One gear for two places in a robot's wrist, 800 a year. In both it drives or is driven at 90° and 1 to 1 by a bevel gear of your tooth size. Distances are in mm from the crossing of the axes.

Both shafts are 15 across with a 5 mm key and end at 17.5. An M5 screw with a washer 20 across clamps the gear from that end.

In the first place a spacer supports the gear at 35. The gear sits in the mouth of a larger hollow pinion that begins at 27.5 and has a 32 bore. In the second place a shoulder of the shaft supports the gear at 35, and a ball bearing, 30 × 55 × 9, from 27 to 36, is pressed onto the gear itself. The gear must also pass a 52.4 opening there.

Peak torque is 30 N m in the first place and 19 in the second, where it turns at up to 3,300 rpm. Both run in grease.

A hub of 30 mm serves both places: it runs with 1 mm to spare in the 32 mm bore, and it is the seat of the bearing. It is ground 0.012 over size for that press fit. The hub reaches from 35 to 27, where the head begins, 0.5 mm clear of the pinion.

With 16 teeth of module 3 the gear is 51.4 mm over its tips and passes the 52.4 opening. The teeth are about 8 mm long. 30 N m put 1,400 N on them, or some 200 MPa of bending, so they need a hardened case on a tough core: 16MnCr5, turned, gashed and case-hardened.

At 3,300 rpm the teeth run at 8 m/s, so their flanks are ground after hardening and lapped with their mate.

The front face lies at 17, half a millimetre past the shaft's end, so the screw clamps the gear. Over the keyway 4.4 mm are left under the teeth.

CAD program (FreeCAD, mm):

```python
"""Twist bevel gear."""

import math
import FreeCAD as App
import Part
from FreeCAD import Vector

LEAD = 0.5  # lead-in chamfer
GRIP = 0.012  # on a bearing's shaft (k5)
KEY = {5: (5, 3)}  # DIN 6885, by width: height, depth in the shaft
BEVEL_MODULE, TWIST_BEVEL, BACKLASH = 3, (16, 17), 0.06  # each gear gives half of a mesh's backlash
BACK, SHOULDER = -35, -27
BORE, KEY_WIDTH = 15, 5


def spun(profile):
    """Revolves a profile of (radius, z) about z."""
    points = [Vector(r, 0, z) for r, z in profile]
    face = Part.Face(Part.makePolygon(points + points[:1]))
    return face.revolve(Vector(0, 0, 0), Vector(0, 0, 1), 360)


def keyway_top(bore, width):
    return bore / 2 + KEY[width][0] - KEY[width][1] + 0.3


def keyway(bore, width, z0, z1):
    """A hub's keyway, on its +x side."""
    return Part.makeBox(keyway_top(bore, width), width, z1 - z0, Vector(0, -width / 2, z0))


def involute(angle):
    return math.tan(angle) - angle


def half_tooth(module, teeth, r):
    """Half the angle that a 20 degree involute tooth takes at radius r."""
    pitch_r, pressure = module * teeth / 2, math.radians(20)
    return (math.pi * module / 2 - BACKLASH) / (2 * pitch_r) + involute(pressure) - involute(math.acos(min(1, pitch_r * math.cos(pressure) / r)))


def on_cone(teeth, height, across=0):
    """A point at the large end of a mitre gear, above its pitch cone. The apex is the origin, and the gear lies below it."""
    r = BEVEL_MODULE * teeth / 2
    return Vector(r + height / math.sqrt(2), across, -r + height / math.sqrt(2))


def bevel_flank(teeth):
    """Height and half width of a stub tooth's gap at the large end, from root to tip."""
    virtual = teeth * math.sqrt(2)
    pitch_r, flank = BEVEL_MODULE * virtual / 2, []
    for share in (-0.6, -0.3, 0, 0.3, 0.6, 1):
        r = pitch_r + share * BEVEL_MODULE
        angle = math.pi / virtual - half_tooth(BEVEL_MODULE, virtual, r)
        flank.append((r * math.cos(angle) - pitch_r, r * math.sin(angle)))
    return [(-BEVEL_MODULE, flank[0][1] - 0.15), *flank]


def bevel_head(gear):
    """The blank of a mitre gear, from its back over the tips to its front."""
    teeth, front = gear
    back, tip = on_cone(teeth, -3 * math.sqrt(2)), on_cone(teeth, 0.8 * BEVEL_MODULE)
    return [(back.x, back.z), (tip.x, tip.z), (tip.x * front / -tip.z, -front)]


def cut_bevel_teeth(blank, gear):
    """Cuts straight bevel teeth; one gap lies on +x."""
    teeth, flank = gear[0], bevel_flank(gear[0])
    section = [on_cone(teeth, h, -w) for h, w in flank[::-1]] + [on_cone(teeth, h, w) for h, w in flank]
    wires = [Part.makePolygon([p * k for p in section + section[:1]]) for k in (0.55, 1.1)]
    space = Part.makeLoft(wires, True, True)
    return blank.cut([space.rotated(Vector(0, 0, 0), Vector(0, 0, 1), k * 360 / teeth) for k in range(teeth)])


hub_r, bore_r, front = (30 + GRIP) / 2, BORE / 2, -TWIST_BEVEL[1]

# A closed turned profile, with a lead-in on each square outer edge
blank = spun([
    (hub_r - LEAD, BACK), (hub_r, BACK + LEAD), (hub_r, SHOULDER),
    *bevel_head(TWIST_BEVEL),
    (bore_r + LEAD, front), (bore_r, front - LEAD),
    (bore_r, BACK + LEAD), (bore_r + LEAD, BACK),
])
blank = blank.cut(keyway(BORE, KEY_WIDTH, BACK - 1, front + 1))

result = cut_bevel_teeth(blank, TWIST_BEVEL)
Part.show(result)
```
